We need a bracket that carries one side of a helicopter's nose box, 40 a year. It stands out from the flat outer face of a side plate and holds two rubber isolators, one above the other.

Take the plate's face and the bracket's front plane as datum, with heights from mid-height. The isolators sit 13 mm out from the plate, at heights of ±38 mm. Each has a neck 9 mm across and 2 mm long, between cushions 14 mm across. Four M3 screws enter the side plate 9 mm behind the front plane, at heights of ±27.5 and ±36.5 mm. A battery shelf limits the depth to 14 mm behind the front plane.

A hard landing pulls the upper isolator forwards with up to 525 N. It works outdoors, in damp and dust.

The isolators' 2 mm necks set the thickness, so this is a 2 mm angle: milled from solid 7075-T6, then anodised. That wastes most of the block, but bent 5052 sheet would fold open in a hard landing, and 7075-T6 sheet would crack at so tight a bend.

The front flange is 23 mm wide and 92 mm long, which backs the 14 mm cushions fully. The flange on the plate is 13 mm deep and leaves 2.3 mm beyond the screw holes. Those holes start 3.3 mm from the corner's curve, so the screws' heads sit flat. The inside radius is 2 mm.

The weak point is the hard landing. 525 N pulls 12 mm out from the middle of the plate flange's thickness, so the rear end of the corner's curve takes 6,300 N mm. Over about 24 mm of the flange's length, that gives 6,300 / 16 = 394 MPa. Bent 5052 sheet yields at 193, and even fully yielded, this width of it would carry only 193 × 24 = 4,632 N mm. 7075-T6 yields only at about 500 MPa, and carries 500 × 24 = 12,000 N mm before it folds, which is worth the wasted block. It must still be checked and if need be replaced after such a landing.

The model, in FreeCAD:

```python
"""Box angle. Stands out from a side plate, and carries two of the box's isolators.

x runs along its height from the middle, y out from the plate's face, and z back from the front plane.
"""

import math

import FreeCAD as App
import Part
from FreeCAD import Vector

HALF_GAP, PLATE = 30, 2
OUTSIDE = HALF_GAP + PLATE
CLEAR = {2: 2.4, 2.5: 2.9, 3: 3.4, 4: 4.5}  # clearance holes by thread
BEAM_PITCH = 9
BEAM_SCREW_Z = 9
BOX_X = -328
BOX_L = 234
MOUNT_Z, BOX_BEAMS_Z, ANGLE_L, ANGLE_W, ANGLE_H = 196, (164, 228), 92, 23, 13
ISOLATORS = [(y, MOUNT_Z + v) for y in (-45, 45) for v in (-38, 38)]
ISOLATOR_L = 10
ISOLATOR_NECK = 9
Y = Vector(0, 1, 0)
Z = Vector(0, 0, 1)
BOX_BEAM_X = BOX_X + BOX_L / 2 + ISOLATOR_L
BOX_BEAM_HOLES = [(BOX_BEAM_X + BEAM_SCREW_Z, z + s * BEAM_PITCH / 2) for z in BOX_BEAMS_Z for s in (-1, 1)]


def holes(shape, points, way, d, depth):
    return shape.cut([Part.makeCylinder(d / 2, depth, Vector(*p), way) for p in points])


def milled_angle(x0, x1, width, height):
    """An angle along x, milled from solid 7075-T6, with an inside radius of its own thickness."""
    bend = 2 * PLATE  # outside radius, and the centre of both arcs
    outer = bend - bend * math.sqrt(0.5)
    inner = bend - PLATE * math.sqrt(0.5)

    def line(a, b):
        return Part.LineSegment(Vector(x0, *a), Vector(x0, *b)).toShape()

    def arc(a, b, c):
        return Part.Arc(Vector(x0, *a), Vector(x0, *b), Vector(x0, *c)).toShape()

    profile = Part.Wire([
        line((0, height), (0, bend)),
        arc((0, bend), (outer, outer), (bend, 0)),
        line((bend, 0), (width, 0)),
        line((width, 0), (width, PLATE)),
        line((width, PLATE), (bend, PLATE)),
        arc((bend, PLATE), (inner, inner), (PLATE, bend)),
        line((PLATE, bend), (PLATE, height)),
        line((PLATE, height), (0, height)),
    ])
    return Part.Face(profile).extrude(Vector(x1 - x0, 0, 0))


ANGLE_EYES = [(z - MOUNT_Z, y - OUTSIDE) for y, z in ISOLATORS if y > 0]
ANGLE_SCREWS = [(z - MOUNT_Z, x - BOX_BEAM_X) for x, z in BOX_BEAM_HOLES]

bracket = milled_angle(-ANGLE_L / 2, ANGLE_L / 2, ANGLE_W, ANGLE_H)
bracket = holes(bracket, [(x, y, 0) for x, y in ANGLE_EYES], Z, ISOLATOR_NECK, PLATE)
bracket = holes(bracket, [(x, 0, z) for x, z in ANGLE_SCREWS], Y, CLEAR[3], PLATE)

result = bracket
Part.show(result)
```
